- The middle one of three concentric shafts in a robot forearm; it drives the wrist's bend axis.
- Datum: the rear face of its drive wheel, distances forward in mm.
- On the outside: keyed wheel, bore 25, from 0 to 22; bearing 25 × 37 × 7 from 24, free to float; bearing 25 × 47 × 12 from 774, which locates the shaft; keyed mitre gear, bore 25, from 787 to 813. Keys are 6 × 4 × 14.
- Around it: another rotating tube, bore 32.
- Inside: a Ø15 shaft in bearings 12 × 21 × 5 from 0 (with a 1.5 spring in front of it, from 5) and from 803, and a steady bearing 12 × 18 × 4 from 198.
- Runs at up to 3,400 rpm with 6.4 N·m at peak, lightly greased.
- Yearly need: 300.

Speed matters more here than torque. A tube 28 mm outside and 17 inside, on bearings 752 mm apart, whirls at (π/2)√(EI/mL⁴) = 117 Hz, about 7,000 rpm. That is twice the running speed, before adding the inner shaft's weight. Shear stress at 6.4 N·m is about 3 MPa in the 25 mm rear end with its 18 mm bore, keyseat left out.

The same sizes leave 2 mm to the outer tube and 1 mm round the inner shaft.

I start from precision tube in 42CrMo4 and turn only the ends. They step down to 25 mm, so the 28 mm body forms a shoulder for each bearing. The bearing seats are ground last.

The bore opens to 21 mm at both ends for the inner shaft's bearings, 6.5 deep at the rear to hold the spring as well. From the rear it is reamed to 18 mm, just past the steady bearing. The rear keyseat is 2.2 deep and leaves 1.3 mm of wall over that reamed bore, which is why the keys are of the low form.

CAD program (CadQuery, mm):

```python
"""Bend tube. z runs forward; the brief's datum, the wheel's rear face, is at z = -22, and the wrist's centre at z = 814."""

import math
import cadquery as cq

FOREARM_LENGTH = 814
LEAD_IN = 0.5
SLIP = 0.02
TIGHT = 0.01
DRILL_POINT = 140
KEYS = {25: {"width": 6, "sunk": 2.2, "length": 14}}  # low form, for tubes
BEARINGS = {6701: (12, 18, 4), 6801: (12, 21, 5)}
WAVE_SPRINGS = {6801: {"fitted": 1.5}}  # by bearing

WHEEL_STEP = 24
WHEELS_AT = {"twist": -46, "bend": -46 + WHEEL_STEP, "roll": -46 + 2 * WHEEL_STEP}
FLOATING_SEATS = {number: BEARINGS[number][2] + spring["fitted"] for number, spring in WAVE_SPRINGS.items()}
NECK_BEARING = -62  # from the wrist's centre
BEND_TUBE_END = FOREARM_LENGTH - 28
STEADY_AT = 176
BEND_BORE = 17
STEADY_END = STEADY_AT + BEARINGS[6701][2]

start, roll, neck = WHEELS_AT["bend"], WHEELS_AT["roll"], FOREARM_LENGTH + NECK_BEARING
slip, tight, body = (25 - SLIP) / 2, (25 + TIGHT) / 2, 28 / 2
seat, bore = BEARINGS[6801][1] / 2, BEND_BORE / 2
seat_end = start + FLOATING_SEATS[6801]

# The steady bearing's bore is drilled, then reamed
reamer = BEARINGS[6701][1] / 2
core = reamer - 0.1
ream_end = STEADY_END + 2
drill_end = ream_end + 1
point_end = drill_end + (core - bore) / math.tan(math.radians(DRILL_POINT / 2))

outside = [
    (slip - LEAD_IN, start),
    (slip, start + LEAD_IN),
    (slip, roll),
    (tight, roll),
    (tight, roll + 7),
    (body - LEAD_IN, roll + 7),
    (body, roll + 7 + LEAD_IN),
    (body, neck - LEAD_IN),
    (body - LEAD_IN, neck),
    (tight, neck),
    (tight, neck + 12),
    (slip, neck + 12),
    (slip, BEND_TUBE_END - LEAD_IN),
    (slip - LEAD_IN, BEND_TUBE_END),
]
inside = [
    (seat + LEAD_IN, start),
    (seat, start + LEAD_IN),
    (seat, seat_end),
    (reamer, seat_end),
    (reamer, ream_end),
    (core, ream_end),
    (core, drill_end),
    (bore, point_end),
    (bore, BEND_TUBE_END - 5 - LEAD_IN),
    (bore + LEAD_IN, BEND_TUBE_END - 5),
    (seat, BEND_TUBE_END - 5),
    (seat, BEND_TUBE_END - LEAD_IN),
    (seat + LEAD_IN, BEND_TUBE_END),
]
tube = cq.Workplane("XZ").polyline(outside + inside[::-1]).close().revolve(360, (0, 0), (0, 1))

key = KEYS[25]
keyseats = (
    cq.Workplane("YZ", origin=(25 / 2 - key["sunk"], 0, 0))
    .pushPoints([(0, start + 15), (0, FOREARM_LENGTH - 41.5)])
    .slot2D(key["length"], key["width"], 90)
    .extrude(key["sunk"] + 1)
)

result = tube.cut(keyseats)
```
